This is the foot of a small desktop camera mount, used indoors. A 47 g head turns above it on a servo. Take the pan axis as origin, x right and y forward.

On top lies a round servo horn: a 19 mm disc, 2 mm thick, with a 7 mm hub reaching 1 mm below it. The horn takes two 2.2 x 5 mm tapping screws with 1.8 mm points at (±7.5, 0), and its centre screw, all from below. Builders also want a second horn position at y = -8.

Underneath go four 4.8 mm stand-offs tapped 2-56 at (±19.05, ±26.05). The plate must also bolt to a controller board with M2.5 screws at (-24.15, 26.05), (24.15, 24.75), (8.85, -26.05) and (-19.05, -26.05).

A stalled servo twists the plate with 0.12 N m. Stay inside 65 x 65 mm. We need 3,000 a year, with little tooling.

Everything here is a hole pattern in one plane, so a flat sheet does the job. At 3,000 a year, laser-cut acetal avoids a mould and is tough enough for narrow webs.

The thickness follows from the horn screws. Through 1.5 mm of plate, a 5 mm screw puts about 1.7 mm of full thread into the 2 mm disc. Through 3 mm, almost only its tapered point would reach. The hub's 1 mm pilot also stays within the plate.

The hub holes are 7.3 mm, which centres the 7 mm hub and leaves the centre screw open from below. Two of them 8 mm apart leave a 0.7 mm web, the thinnest place. At stall each horn screw carries 0.12 / 0.015 = 8 N, only 2.4 MPa on the hole wall.

All screw holes are 2.7 mm, which clears 2-56, 2.2 mm and M2.5 alike. One edge hole belongs to both patterns, so seven are enough. The outline, 53.3 x 57.6 mm, leaves at least 1.15 mm outside them.

The model, in CadQuery:

```python
"""Base plate."""

import cadquery as cq

BASE_W, BASE_L, BASE_T = 53.3, 57.6, 1.5
BASE_HOLE = 2.7
FEET_X, FEET_Y = 38.1, 52.1
UNO_WIDE, UNO_NARROW, UNO_SHORT = 48.3, 27.9, 50.8  # Arduino Uno mounting holes
HUB_HOLE, HUB_PITCH = 7.3, 8
DISC_HOLES_R = 7.5
FEET = [(x * FEET_X / 2, y * FEET_Y / 2) for x in (-1, 1) for y in (-1, 1)]
UNO_HOLES = [(-UNO_WIDE / 2, FEET_Y / 2), (UNO_WIDE / 2, UNO_SHORT - FEET_Y / 2), (UNO_NARROW - FEET_X / 2, -FEET_Y / 2)]
HUBS = [(0, 0), (0, -HUB_PITCH)]  # two seats for the pan horn
HORN_SCREWS = [(side * DISC_HOLES_R, y) for _, y in HUBS for side in (-1, 1)]

result = (
    cq.Workplane("XY")
    .box(BASE_W, BASE_L, BASE_T, centered=(True, True, False))
    .faces(">Z")
    .workplane(origin=(0, 0, 0))
    .pushPoints(FEET + UNO_HOLES + HORN_SCREWS)
    .hole(BASE_HOLE)
    .faces(">Z")
    .workplane(origin=(0, 0, 0))
    .pushPoints(HUBS)
    .hole(HUB_HOLE)
)
```
